Where two links of a robot arm meet at a turning joint, a gap and two rows of screw heads stay visible. This ring covers them and keeps dust and fingers out. Distances are from the seam.

- Both links end 2 mm from the seam and are 82.5 mm in diameter there.
- Each has six countersunk M3 screws, 6.5 mm from the seam.
- At 12 mm the links' skins begin, 84 mm across or more there, so nothing may reach that far along the axis.
- The ring must stay with one link and let the other turn without rubbing.
- The arm is already assembled when the ring goes on, and it must come off again to reach the screws.
- No load beyond a knock by hand. Indoor use. Each robot has four such joints, and 25 robots are built a year.

The ring has to open far enough to pass over the arm from the side, so it is a thin band with one slit, 0.8 mm wide. It is printed in PA12 powder, which is tough and needs no mould for 100 pieces a year.

The band is 88.6 mm outside, 1.4 mm thick and 22.4 mm wide. It ends 11.2 mm from the seam on both sides, clear of the skins, and covers both screw rows.

Two inner ribs, 1.2 mm wide, do the work. One is 81.8 mm inside, 0.7 mm less than the link, and springs onto it. The other is 83.3 mm as printed. Sprung on, the ring is 0.7 mm wider, so this rib clears the turning link by 0.75 mm all round, and the slit stands 0.8 + 0.7π = 3 mm open. That stops fingers but not all dust; an O-ring in the joint behind stops the rest.

The spring alone is too weak to keep the ring in its place. With nylon of 1700 MPa the rib presses on the link with about 0.7 N in all, so friction alone would hold it with some 0.2 N, only twice the ring's weight. A knock would slide it 0.8 mm along, where it rubs on the turning link's skin. The ring therefore goes on with a thin bead of neutral silicone under the whole grip rib. The bead covers 1.2 × 82.5π = 311 mm², so even 0.1 MPa, far less than silicone bears, holds 31 N. The spring keeps the ring in place while the bead sets. When the screws have to be reached, the ring peels off from the slit; the old silicone is then rubbed off, and the ring goes back on a fresh bead.

The wide band keeps the neutral line of bending at a radius of 43.4 mm, 2.5 mm outside the grip rib's inner edge. Even if the ring were bent open until straight, that edge, at a radius of 40.9 mm, would stretch by 2.5 / 40.9 = 6.1%, which the nylon stands.

The model, in build123d:

```python
"""Large joint ring. A slit band over the seam and the link screws: one rib springs onto the link with the motor, the other runs free."""

from types import SimpleNamespace
from build123d import *

CAP_HEADS = {2: (3.8, 2, 1.5), 2.5: (4.5, 2.5, 2), 3: (5.5, 3, 2.5), 4: (7, 4, 3), 5: (8.5, 5, 4), 6: (10, 6, 5), 6.35: (9.5, 6.35, 4.76), 8: (13, 8, 6)}
LARGE = SimpleNamespace(
    name="Large", seat=74.5, collar=82.5, ring=88.6, link_screws=6, rated=23, peak=37, speed=36, ring_screws=12, flange_turn=15,
    ratio=136, spline=60, spline_w=6.5, spline_z=0.6, spline_pcd=54, spline_screw=(3, 12), teeth=43.18, cup=21.4,
    boss=27.2, boss_t=3.6, boss_bore=11, boss_pcd=19, boss_screw=(3, 12), hub=18.8, hub_h=4.6, shaft=8, shaft_bore=5, set_screw=(3, 5),
    bearing=(50, 66, 8), bearing_z=10, nut=48, encoder=51, web=61.8, flange_t=5.5, flange_hub=27.2, spoke=7, pin=(3, 8), pin_pcd=21, front_bearing=(8, 12, 3.5),
    stator=50, air=35, rotor_bore=26, stack_z=-21, coil=4, lead_r=21, pilot=61, pilot_h=2, can=55, can_pcd=67.6, can_turn=45, oring=60)
SMALL = SimpleNamespace(
    name="Small", seat=58, collar=64.5, ring=70.6, link_screws=4, rated=5, peak=6.8, speed=48, ring_screws=6, flange_turn=0,
    ratio=110, spline=40, spline_w=5, spline_z=2.3, spline_pcd=35, spline_screw=(2.5, 10), teeth=27.94, cup=17.2,
    boss=17.5, boss_t=2.35, boss_bore=7, boss_pcd=12.5, boss_screw=(2, 10), hub=12.5, hub_h=3.6, shaft=5, shaft_bore=3.9, set_screw=(2, 3),
    bearing=(40, 51, 5), bearing_z=10.5, nut=34, encoder=37, web=47, flange_t=4.5, flange_hub=22.5, spoke=4, pin=(2, 6), pin_pcd=14.5, front_bearing=(5, 8, 2.5),
    stator=40, air=25.5, rotor_bore=17, stack_z=-18, coil=3.6, lead_r=15, pilot=45, pilot_h=3, can=44.4, can_pcd=51.4, can_turn=0, oring=45)
CLAMP_T = 5
REAR_BEARING = (15, 21, 4)
RING_W = 22.4
RING_WALL = 1.4
RING_GRIP = 0.35  # centres the ring; a thin bead of neutral silicone under this rib, not drawn, keeps it in place
BOARD_T = 1.6
FLANGE_PILOT = 1.2
ENCODER_W = 2.2
SPOKE_DROP = 1
MAGNET = (9, 16, 3)
MAGNET_GAP = 0.4
SLIP_L = 13
for a in (LARGE, SMALL):
    a.boss_z = a.spline_z + a.cup
    a.face_z = a.boss_z + a.flange_t
    a.hub_z = a.spline_z - a.spline_w - a.hub_h
    a.bearing_top = a.bearing_z + a.bearing[2]
    a.floor_z = a.stack_z - a.coil - 0.8
    a.ring_top, a.nose_z = a.bearing_top - FLANGE_PILOT, a.boss_z - 0.6
    a.magnet_z = a.floor_z - REAR_BEARING[2] - 1.2 - MAGNET[2]
    a.back_z = a.magnet_z - MAGNET_GAP
    a.reader_x = (a.encoder + ENCODER_W) / 2 - 0.7  # over the encoder's track
    a.spoke_z = a.face_z - SPOKE_DROP
    a.clamp_z = a.boss_z - a.boss_t - CLAMP_T
    a.flange_pcd = min((a.seat + a.bearing[1]) / 2, a.seat - CAP_HEADS[2][0] - 0.1)  # the link's seat passes over the screws' heads
    a.tube_z = a.back_z - BOARD_T + SLIP_L + 0.5


def outline(*points, plane=Plane.XY, broken=chamfer):
    """A polygon; a third number chamfers (or rounds) that corner."""
    with BuildSketch() as sketch:
        Polygon(*[p[:2] for p in points], align=None)
        for p in points:
            if len(p) > 2:
                broken(sketch.vertices().sort_by_distance((*p[:2], 0))[0], p[2])
    face = sketch.sketch.face()
    return plane * (face if face.normal_at().Z > 0 else -face)


def half_section(*points):
    """The (radius, height) outline of a turned piece."""
    return outline(*points, plane=Plane.XZ)


a = LARGE

r, wall, half, collar = a.ring / 2, a.ring / 2 - RING_WALL, RING_W / 2, a.collar / 2
with BuildPart() as ring:
    revolve(half_section((collar - RING_GRIP, -half), (r, -half, 0.8), (r, half, 0.8), (collar + 0.4, half), (collar + 0.4, half - 1.2), (wall, half - 1.2), (wall, 1.2 - half), (collar - RING_GRIP, 1.2 - half)), Axis.Z)
    with Locations((0, -r, 0)):
        Box(0.8, 12, RING_W, mode=Mode.SUBTRACT)

result = ring.part
```
